- Door to the liquids bay of a cleanroom cabinet, flush with its front.
- Datum: the opening's lower left corner, at the front face. A post bounds the left, a rail lies 486 up, and the next door starts 534.5 across.
- It turns on two 8 mm shoulder screws, below and above, 15 across and 10 back. A stay stops it at 112 degrees.
- Shut, it rests on a flange 20 back, from 507 to 562 across.
- A cam latch with an M22 body sits 493 across, 390 up, and grips behind that flange.
- An inductive safety switch must sense the shut door. Its nose is 518 across, 292 up and 2.5 back.
- Inside, the door carries a stay block on its lower edge and a drip lip: with the latch, 0.8 kg.
- Splashes of dilute ammonia or isopropanol.
- 25 a year.

The door must be flat, light and made of metal that the switch can sense. I cut it from 1.5 mm 316L and fold it into a pan, 527.5 x 480 and 20 deep. The four flanges stiffen it, and the one at the free edge meets the frame's flange as a stop. The skin's back lies 1 mm from the switch.

The hinge needs no leaves: 8.2 mm holes in the upper and lower flanges take the shoulder screws. They lie 11 from the door's left edge. As the door opens, its front corner swings past the post. The bend's 3 mm outside radius keeps that corner within 13.6 mm of the pivot, and the post is 15 away.

Skin and flanges weigh about 3.5 kg, 4.3 with fittings. The sideways pull on each pivot is 42 N × 253 / 480 = 22 N. A 22.3 mm hole takes the latch.

CAD program (OpenSCAD, mm):

```openscad
// Left door. Origin in the middle of its outer face, 267.75 across and 243 up from the opening's corner; x runs across, y up, z out to the front.
// The places below count from the cabinet's left side, front face and floor, where that corner lies at [38, 0, 108].

$fn = 96;

CLEAR_22 = 22.3;  // hole for a 22 mm panel thread
SHEET = 1.5;
RELIEF = 0.5;  // between the bends at a pan's corner
SILL_Z = 70;
STEP_Z = 632;
HOOD_W = 532;
TUBE = 38;
SILL_TOP = SILL_Z + TUBE;
DOOR_T = 20;
DOOR_GAP = 3;
HINGE_GAP = 4;
PIVOT_IN = 15;  // door pivot from the post
PIVOT_Y = 10;  // and behind the face
PIVOT_X = TUBE + PIVOT_IN;
PIVOT_D = 8;
MEET_X = HOOD_W + TUBE;
LEFT_DOOR = [TUBE + HINGE_GAP, MEET_X - 0.5, SILL_TOP + DOOR_GAP, STEP_Z - TUBE - DOOR_GAP];  // x0, x1, z0, z1
HANDLE_AT = [531, 0, 498];
eps = 0.01;

function door_middle(door) = [(door[0] + door[1]) / 2, 0, (door[2] + door[3]) / 2];

// A rectangle from y = bottom to y = top, with its top corners rounded.
module round_top(width, bottom, top, radius) {
    hull() {
        for (side = [-1, 1])
            translate([side * (width / 2 - radius), top - radius])
                circle(radius);
        translate([-width / 2, bottom])
            square([width, top - radius - bottom]);
    }
}

// A U of bent sheet with its outer face on y = 0 and its legs down; inside radius one thickness.
module channel(width, depth, thickness, length) {
    linear_extrude(length, center = true)
        difference() {
            round_top(width, -depth, 0, 2 * thickness);
            round_top(width - 2 * thickness, -depth - eps, -thickness, thickness);
        }
}

// A panel with four flanges and relieved corners.
module pan(width, height, depth, thickness = SHEET) {
    rotate([90, 0, 0])
        channel(width, depth, thickness, height - 4 * thickness - 2 * RELIEF);
    rotate([90, 0, 90])
        channel(height, depth, thickness, width - 4 * thickness - 2 * RELIEF);
}

module door_pan(door, pivot_x) {
    width = door[1] - door[0];
    height = door[3] - door[2];
    difference() {
        pan(width, height, DOOR_T);
        translate([pivot_x - door_middle(door)[0], 0, -PIVOT_Y])
            rotate([90, 0, 0])
                cylinder(d = PIVOT_D + 0.2, h = height + 2 * eps, center = true);
    }
}

middle = door_middle(LEFT_DOOR);

difference() {
    door_pan(LEFT_DOOR, PIVOT_X);
    translate([HANDLE_AT[0] - middle[0], HANDLE_AT[2] - middle[2], 0])
        cylinder(d = CLEAR_22, h = 3 * DOOR_T, center = true);
}
```
